Two folded arms of a drone lie side by side. A clip that stays on one must hold the other during transport, and also hold a foam comb for the propeller blades.

Datum: midway between the arms; x along them, y across, z up.

- Arms: 30 mm tubes, axes at y = +34.15 (the clip stays here) and y = -34.15 (snaps in, leaves toward -y).
- A bought spring jaw, 16 mm wide, grips the second tube. Its flat back, 10 mm high, needs a seat at y = -14.15 and one 2.9 mm tapping screw on the tubes' level.
- The comb's foam stem is 25 mm thick along x and up to 23 mm wide, centred at y = 16. It is pushed in from above and must not shake out. Before flight it is pulled out by hand, as the comb reaches up to z = 71.
- Propellers sweep above z = 43 in flight.
- The held arm pulls with about 30 N on a rough road.
- Fixed with a hand tool; outdoors.
- 400 a year.

A ring, a bracket and an undercut socket in one piece would need a mould with several slides. For 400 a year I print it in PA12 powder, on its side, so that the ring bends along the layers.

The ring has a 30 mm bore and a 2.4 mm wall, slit by 2 mm; an M3 screw across the slit clamps it on the tube. A web 10 mm high runs toward the second arm and ends in the jaw's seat. A 2.3 mm pilot there takes the tapping screw, and a window behind it saves material.

On top stands a cup, 25 x 20 mm inside. Lips 3 mm high narrow its mouth to 17 mm. The foam squeezes past them and swells beneath, so the comb holds without a fastener.

With a closed floor and the comb out, the cup would hold about 6 ml of rain. Two 3 mm holes in the floor drain it, at x = 10 and x = -10, both at y = 16, where they miss the web and the tube below.

The cup ends at z = 30. That leaves about 13 mm under the turning blades, so the clip can stay on in flight once the comb is out.

The part in build123d (millimetres):

```python
"""Stowage clip. x along the arms; the ring grips the inner arm at +y, and the web carries the jaw for the outer arm at -y."""

import math
from build123d import *

UP = (Align.CENTER, Align.CENTER, Align.MIN)


def sin(degrees):
    return math.sin(math.radians(degrees))


def cos(degrees):
    return math.cos(math.radians(degrees))


PIVOT_OUT, PIVOT_ASIDE = 376, 29  # fold axes, along a diagonal and to each side of it
SPREAD = 40  # an open arm against its diagonal
OUTER_FOLD = 87
STOW_SLANT = 135 - SPREAD - OUTER_FOLD  # folded arms against the side of the square
STOW_HALF = (PIVOT_OUT - PIVOT_ASIDE) * cos(45)  # half the distance between the two fold axes of a side
STOW_GAP = 2 * STOW_HALF * sin(STOW_SLANT)  # between the two folded arms of a side
CLEAR = {3: 3.4, 4: 4.5, 5: 5.5}  # clearance holes
TUBE_D = 30
CLIP_W, CLIP_WALL, CLIP_WEB, CLIP_EAR, CLIP_SLIT, CLIP_SCREW = 16, 2.4, 10, 3.5, 2, TUBE_D / 2 + 7
JAW_BACK = 5
JAW_SEAT = TUBE_D / 2 + JAW_BACK - STOW_GAP / 2
TAPPING_PILOT = 2.3
CUP_FROM, CUP_TO, CUP_FLOOR, CUP_TOP, CUP_WALL = 6, 26, 18, 30, 2  # the comb's socket on the clip
CUP_LIP = 1.5
CUP_LIP_H = 3
COMB_T = 25
CUP_DRAIN, CUP_DRAIN_AT = 3, 10  # a hole on each side of the web lets rain out of the cup
ALONG_Y = Rot(-90, 0, 0)


def rod(d, start, end, mode=Mode.ADD, at=Location()):
    """A cylinder along the z of at, from start to end."""
    with Locations(at * Pos(0, 0, start)):
        Cylinder(d / 2, end - start, align=UP, mode=mode)


def bore(d, start, end, at=Location()):
    rod(d, start, end, Mode.SUBTRACT, at)


def block(xs, ys, zs, mode=Mode.ADD):
    """A box between two x, two y and two z."""
    with Locations(tuple(sum(pair) / 2 for pair in (xs, ys, zs))):
        Box(*(abs(b - a) for a, b in (xs, ys, zs)), mode=mode)


r, inner = TUBE_D / 2, STOW_GAP / 2
with BuildPart() as clip:
    with BuildSketch(Plane.YZ):
        with Locations((JAW_SEAT, 0)):
            Rectangle(inner - JAW_SEAT, CLIP_WEB, align=(Align.MIN, Align.CENTER))
        with Locations((inner, 0)):
            Circle(r + CLIP_WALL)
            Rectangle(CLIP_SCREW + 5, 2 * CLIP_EAR + CLIP_SLIT, align=(Align.MIN, Align.CENTER))
        with Locations(((CUP_FROM + CUP_TO) / 2, 0)):
            Rectangle(CUP_TO - CUP_FROM - 6, CUP_FLOOR, align=(Align.CENTER, Align.MIN))
        with Locations((inner, 0)):
            Circle(r, mode=Mode.SUBTRACT)
            Rectangle(2 * r, CLIP_SLIT, align=(Align.MIN, Align.CENTER), mode=Mode.SUBTRACT)
        with Locations((CUP_FROM + 1, 0)):
            RectangleRounded(18, CLIP_WEB - 2 * CLIP_WALL, 2, mode=Mode.SUBTRACT)
    extrude(amount=CLIP_W / 2, both=True)
    block((-COMB_T / 2 - CUP_WALL, COMB_T / 2 + CUP_WALL), (CUP_FROM - CUP_WALL, CUP_TO + CUP_WALL), (CUP_FLOOR - CUP_WALL, CUP_TOP))
    block((-COMB_T / 2, COMB_T / 2), (CUP_FROM, CUP_TO), (CUP_FLOOR, CUP_TOP - CUP_LIP_H), Mode.SUBTRACT)
    block((-COMB_T / 2, COMB_T / 2), (CUP_FROM + CUP_LIP, CUP_TO - CUP_LIP), (CUP_FLOOR, CUP_TOP), Mode.SUBTRACT)
    bore(CLEAR[3], -10, 10, Pos(0, inner + CLIP_SCREW))
    bore(TAPPING_PILOT, JAW_SEAT, CUP_FROM, ALONG_Y)
    for s in (-1, 1):
        bore(CUP_DRAIN, CUP_FLOOR - CUP_WALL, CUP_FLOOR, Pos(s * CUP_DRAIN_AT, (CUP_FROM + CUP_TO) / 2))

result = clip.part
```
